- Thin facing on a painted sheet-metal door that groups a controller and an emergency stop into one control panel.
- Datum: centre line of the controls, and height above the floor.
- Door: flat from 75 left to 81 right of the centre line, up to z 1,330. A key latch below reaches up to z 991.
- Controller: centred at z 1,203. Its rim, 63.6 x 127.6, passes through the door; its bezel, 76 x 143, presses on the facing.
- Emergency stop: centred at z 1,079, thread 22, with a yellow disc of 72 diameter on the facing.
- Both devices are clamped through door and facing, so the facing must be thin and even.
- Touched daily, sometimes with oily hands; 5 to 30 °C.
- Quantity: 1,500 a year.

A facing that is clamped under two devices should be thin, even and easy to place. Self-adhesive polycarbonate film, 0.5 thick, does that. Its outline is flat, so a steel-rule die cuts it in one stroke, and such a die is cheap enough for 1,500 a year.

The film is 110 x 292 with corners of 3, as sharp corners would lift first. It spans both devices with a margin: 17 beside the bezel, 19 beside the yellow disc and 12 below it. It stays on the flat of the door and ends 40 above the latch.

The window is 66 x 130, which leaves 1.2 round the controller's rim. The bezel overlaps its edges by 5 at the sides and 6.5 above and below, so the cut edge is hidden and held down. The stop switch gets a hole of 24.5, which leaves 1.25 round its thread and is covered by its disc in the same way. Both openings stand back by 1 all round from those in the door, 64 x 128 and 22.5. The die cuts to about 0.25 and a hand lays the film to about 0.5, together 0.75. Openings of the door's size would leave only 0.2 round the rim and 0.25 round the thread, and the film could stand in their way. The rest of the film relies on the adhesive.

The part in build123d (millimetres):

```python
"""Door fascia. The origin is the centre of the film's back, on the controls' centre line and 1177 above the floor; y points up and z out of the door."""

from build123d import *

CUT = Mode.SUBTRACT
DEVICE_HOLE = 22.5  # IEC 60947-5-1
CONTROL_Z = 1203
STOP_Z = 1079
FASCIA_W, FASCIA_H, FASCIA_Z, FASCIA_T = 110, 292, 1177, 0.5
CUTOUT = (64, 128)
FILM_ROOM = 1  # the film's openings stand back by this all round from the door's, which are CUTOUT and DEVICE_HOLE

with BuildPart() as fascia:
    with BuildSketch():
        RectangleRounded(FASCIA_W, FASCIA_H, 3)
        with Locations((0, CONTROL_Z - FASCIA_Z)):
            Rectangle(CUTOUT[0] + 2 * FILM_ROOM, CUTOUT[1] + 2 * FILM_ROOM, mode=CUT)
        with Locations((0, STOP_Z - FASCIA_Z)):
            Circle(DEVICE_HOLE / 2 + FILM_ROOM, mode=CUT)
    extrude(amount=FASCIA_T)

result = fascia.part
```
